Design the outer end of a robot finger, the part that touches what the hand holds. 600 are needed a year.

Datum is the last joint's pivot: x across, y to the back, z to the tip.

- It sits on a metal bracket whose stem, 7 mm in x and 5 mm in y, ends at z = 30. Below z = 9 the bracket is 11.2 mm wide.
- It turns 100° round a fork 14.4 mm wide, whose bushes have flanges 7.2 mm across that reach x = ±7.8. It should hide this joint.
- The joint's pin has 4 mm screw heads and must come out sideways with the tip in place.
- With the finger straight, the cover of the segment below has an ear on each side of the fork, from y = 4.4 to 9.6 and up to z = 5.3. The nose of the tip's drive, 5.6 mm wide, stands under the pivot up to z = -6, and in a curl the front of the tip swings across it.
- Reach: 45 mm from the pivot. Width: 21 mm at most.
- It pinches with up to 2.5 N, and needs a friction of 0.6 to hold 0.15 kg twice over.
- Knocks of 25 N at the very end, from any side.

The shape is free-form and the number is small, so I print it in PA12. A soft-touch paint brings the friction of 0.6, which bare nylon can't be relied on to give.

From z = 11 upward the tip is solid apart from a socket for the stem, 7.4 × 5.4 mm, which ends at z = 30.2. That leaves 0.2 mm all round for epoxy. The bond is 19 mm long on a 24 mm girth, about 450 mm², so a 25 N pull gives under 0.1 MPa. A 25 N knock from the side is worse. It acts 24.5 mm beyond the middle of the bond, and presses the socket on the stem's 5 mm faces with up to 25 / (5 × 19) + 6 × 25 × 24.5 / (5 × 19²) = 2.3 MPa. PA12 bears some 40 MPa, so the socket holds. A thin shell would be lighter, but it would leave the stem no socket to be bonded in.

Below z = 11 it becomes a skirt with 1 mm walls that hides the joint from the sides and the back while the finger is straight. A curl uncovers the back, and from the palm side the joint is always in sight, through a notch 8.6 mm wide that ends at z = 6. So the wish to hide it is met only in part: a closed front wall would strike the drive's nose in a curl. Round the bushes the skirt is relieved to 0.3 mm beside and beyond the flanges, which leaves 0.9 mm of wall. A 4.6 mm hole on the pivot lets the pin out. The skirt is cut back front and rear so that the tip can curl, and slotted at both sides, from y = 4.15 to 10.5 and up to z = 6.2, for the cover's ears. The end is rounded to 3 mm, except at its back, where a flat facet takes the place of the round.

The part in build123d (millimetres):

```python
"""Fingertip."""

from functools import cache
from build123d import *

TIP_LENGTH = 45
TIP_ROWS = [
    (-5, 9, -9, -4.4, 6, 14, 5.6, 7),
    (5, 9, -9.2, -4.5, 5.2, 13, 5.6, 6.8),
    (15, 8.7, -9.2, -4.6, 4, 11.9, 5.4, 6.4),
    (25, 8.2, -8.8, -4.4, 2.8, 10.6, 5.1, 6),
    (35, 7.5, -7.2, -3.5, 1.9, 9.2, 4.7, 5.4),
    (TIP_LENGTH, 6.3, -3.6, -0.7, 2.4, 7.7, 4, 4.6),
]
DIGIT_WALL = 1
TIP_BLEND = 3.2
TIP_ROUND = 3
TIP_FOOT = [(-11, -1.9, 0), (4.15, -4.8, 3.9), (4.15, 6.2, 0.8), (10.5, 6.2, 4), (10.5, -4.2, 3), (16, -4.2, 0), (16, -8, 0), (-11, -8, 0)]
TIP_BEVEL = [(11, 37.5, 0), (11, 48, 0), (2.6, 48, 0)]  # the facet at the end of a tip's back
TIP_NOTCH = (4.3, 1.7)
HEAD_HOLE = 4.6
PRINT_PLAY = 0.2
TURNING_PLAY = 0.3
BUSH_FLANGE = (7.2, 0.6)
FORK_OUT = 7.2
BOSS_R = 4.1
STEM_HALF = 3.5
STEM_THICK = 5
STEM_FROM = 11
STEM_TOP = 30


def block(x, y, z):
    """A box between the given pairs of faces."""
    return Solid.make_box(*(abs(b - a) for a, b in (x, y, z)), Plane((min(x), min(y), min(z))))


def outline(points):
    """A face from corners (u, v, radius)."""
    face = Face(Wire.make_polygon([(u, v) for u, v, _ in points]))
    for u, v, radius in points:
        if radius:
            face = face.fillet_2d(radius, [face.vertices().sort_by_distance((u, v, 0))[0]])
    return face if face.normal_at().Z > 0 else -face


def digit_section(z, half, front, side_front, side_back, back, half_front, half_back, blend, wall):
    """The eight-sided outline of a digit at height z, set in by wall."""
    right = [(half_front, front), (half, side_front), (half, side_back), (half_back, back)]
    with BuildSketch(Plane.XY.offset(z)) as section:
        Polygon(*right, *[(-x, y) for x, y in reversed(right)], align=None)
        if wall:
            offset(amount=-wall, kind=Kind.INTERSECTION)
        fillet(section.vertices(), blend - wall)
    return section.sketch.face().outer_wire()


def digit_body(rows, blend, wall=0.0):
    """A digit's outer body, or with wall the room in it, which runs out at the lower end."""
    return Solid.make_loft([digit_section(z - wall / 4 * (k == 0), *sizes, blend, wall) for k, (z, *sizes) in enumerate(rows)])


def arch(radius, z, start):
    """A round-topped notch through a front wall, from the plane y = start forward."""
    with BuildPart() as notch:
        with BuildSketch(Plane.XZ.offset(-start)):
            with Locations((0, z)):
                Circle(radius)
                Rectangle(2 * radius, 2 * radius, align=(Align.CENTER, Align.MAX))
        extrude(amount=10)
    return notch.part


@cache
def make_fingertip():
    with BuildPart() as tip:
        add(digit_body(TIP_ROWS, TIP_BLEND))
        fillet(tip.faces().sort_by(Axis.Z)[-1].edges(), TIP_ROUND)
        with BuildSketch(Plane.YZ):
            add(outline(TIP_FOOT))
            add(outline(TIP_BEVEL))
            Circle(HEAD_HOLE / 2)
        extrude(amount=15, both=True, mode=Mode.SUBTRACT)
        add(digit_body(TIP_ROWS[:3], TIP_BLEND, DIGIT_WALL) & block((-15, 15), (-15, 20), (-10, STEM_FROM)), mode=Mode.SUBTRACT)
        add(arch(*TIP_NOTCH, -BOSS_R), mode=Mode.SUBTRACT)
        with BuildSketch(Plane.YZ):  # room beside the bushes' flanges
            Circle(BUSH_FLANGE[0] / 2 + TURNING_PLAY)
        extrude(amount=FORK_OUT + BUSH_FLANGE[1] + TURNING_PLAY, both=True, mode=Mode.SUBTRACT)
        with BuildSketch(Plane.XY):  # the socket in which the bracket's stem is bonded
            Rectangle(2 * (STEM_HALF + PRINT_PLAY), STEM_THICK + 2 * PRINT_PLAY)
        extrude(amount=STEM_TOP + PRINT_PLAY, mode=Mode.SUBTRACT)
    return tip.part


result = make_fingertip()
```
